This is the working cylinder of a twin-tube suspension damper, 50,000 a year.

- It is held between two sintered bodies, whose facing shoulders are 377.5 mm apart. Each enters the tube with a 32.04 mm spigot as a press fit and must start without scraping.
- A piston with a PTFE band of 31.96 mm slides in it over 166 mm, with a lip that seals on the wall.
- Inside pressure: 120 bar at most.
- It stands in a tube of 47 mm bore. The ring between the two must hold at least 260 mL of oil and gas.
- Oil fills it; oil and nitrogen surround it.

The piston's band asks for a smooth, round 32 mm bore, so the part is sawn from drawn S355 tube and honed from both ends. Oil and nitrogen keep rust away, and it needs no coating.

The wall is 1.5 mm. At 120 bar it sees 12 x 16 / 1.5 = 128 MPa. The press fits stretch the ends by 0.04 / 32, which is at most about 260 MPa, still under the steel's 355 MPa. At 35 mm outside, the ring around it holds about 290 mL; a 2.5 mm wall would leave only about 250 mL.

Each mouth opens by 0.4 mm on the radius over 1.5 mm, so the spigots centre themselves before they grip. That leaves an end face 1.1 mm wide to bear on the shoulders. The rest is plain tube, cut square to 377.5 mm.

The model, in CadQuery:

```python
"""Pressure tube."""

import cadquery as cq

TUBE_D = 52
TUBE_TOP = 431
TOP_BORE = 48
LIP_T = (TUBE_D - TOP_BORE) / 2
CUP_Z = 14
CUP_T = 2.5
BORE = 32
INNER_WALL = 1.5
LEAD = 0.4
LEAD_L = 1.5
COVER_T = 3
GUIDE_H = 20
FOOT_H = 9
VALVE_FLANGE = 3
COVER_Z = TUBE_TOP - LIP_T - COVER_T
GUIDE_Z = COVER_Z - GUIDE_H
VALVE_Z = CUP_Z + CUP_T + FOOT_H
INNER_Z = VALVE_Z + VALVE_FLANGE

r, out, length = BORE / 2, BORE / 2 + INNER_WALL, GUIDE_Z - INNER_Z

result = (
    cq.Workplane("XZ")
    .polyline([
        (r + LEAD, 0),
        (out, 0),
        (out, length),
        (r + LEAD, length),
        (r, length - LEAD_L),
        (r, LEAD_L),
    ])
    .close()
    .revolve(360, (0, 0, 0), (0, 1, 0))
)
```
